A heavy robot's turret must turn 180° either way and then meet a hard stop, so we need a loose piece on the base that the turret's striker pushes over to one side or the other; 300 a year, in dust and grease. It pivots on a post 35.95 mm across, 390 mm from the turret's axis, whose head overhangs 21.2 mm above the base face, and it comes to rest 35° either side of the line to that axis, against urethane pads 56 mm across and 20 mm high, each round a steel post 35.95 mm across, centred 25.7 mm from the pivot toward the axis and 75 mm to each side. The striker is 32 mm wide, sweeps from radius 292 to 327 mm with its lower edge 4 mm above the base face, and pushes with up to 54 kN, while a fixed ring fills everything inside radius 290 mm.

The piece is a flat lever: a round hub on the post, a round nose in the striker's path, and straight flanks between them that lie against the pads. One outline does all of it, so I cut it by laser from 20 mm S355 plate, then tumble and blacken it.

The hub has a radius of 30 mm and the nose 14 mm, 84 mm apart. At 35° that brings a flank just onto its pad. Pointing straight in, the nose ends at radius 292, 2 mm clear of the fixed ring. The 36.4 mm hole runs loosely on the post, and 20 mm of thickness leaves 1.2 mm under the post's head, so dirt won't jam it.

The striker's corner meets the far flank almost opposite the pad, 6 mm farther out, so the lever is pinched more than bent. A full push squashes the urethane, at worst down to the steel post inside it. The lever then lies at 45°, and the corner bears 9 mm farther out than the post. On that slope the push becomes 54 / cos 63° = 119 kN. The lever is 34.9 mm wide at the post: 119 kN × 9 / (20 × 34.9² / 6) = 264 MPa, against a yield of about 345.

The corner bears on only 16 mm of the lever's thickness, and steel dents at about three times its yield: 119 kN / (16 × 3 × 345) gives a dent 7 mm wide. The lever still stops the turret, but must be changed after such a hit.

CAD program (CadQuery, mm):

```python
"""Swing stop."""

import math
import cadquery as cq

WIDE_PLAY = 0.2

LEVER_LONG = 84
LEVER_HUB = 30
LEVER_NOSE = 14
LEVER_THICK = 20
POST_D = 36

# direction from each centre to where the straight flank touches its circle
flank_cos = (LEVER_HUB - LEVER_NOSE) / LEVER_LONG
flank_sin = math.sqrt(1 - flank_cos**2)

hub_x, hub_y = LEVER_HUB * flank_cos, LEVER_HUB * flank_sin
nose_x, nose_y = LEVER_LONG + LEVER_NOSE * flank_cos, LEVER_NOSE * flank_sin

lever = (
    cq.Workplane("XY")
    .moveTo(hub_x, hub_y)
    .threePointArc((-LEVER_HUB, 0), (hub_x, -hub_y))
    .lineTo(nose_x, -nose_y)
    .threePointArc((LEVER_LONG + LEVER_NOSE, 0), (nose_x, nose_y))
    .close()
    .moveTo(0, 0)
    .circle(POST_D / 2 + WIDE_PLAY)
    .extrude(LEVER_THICK)
)

result = lever
```
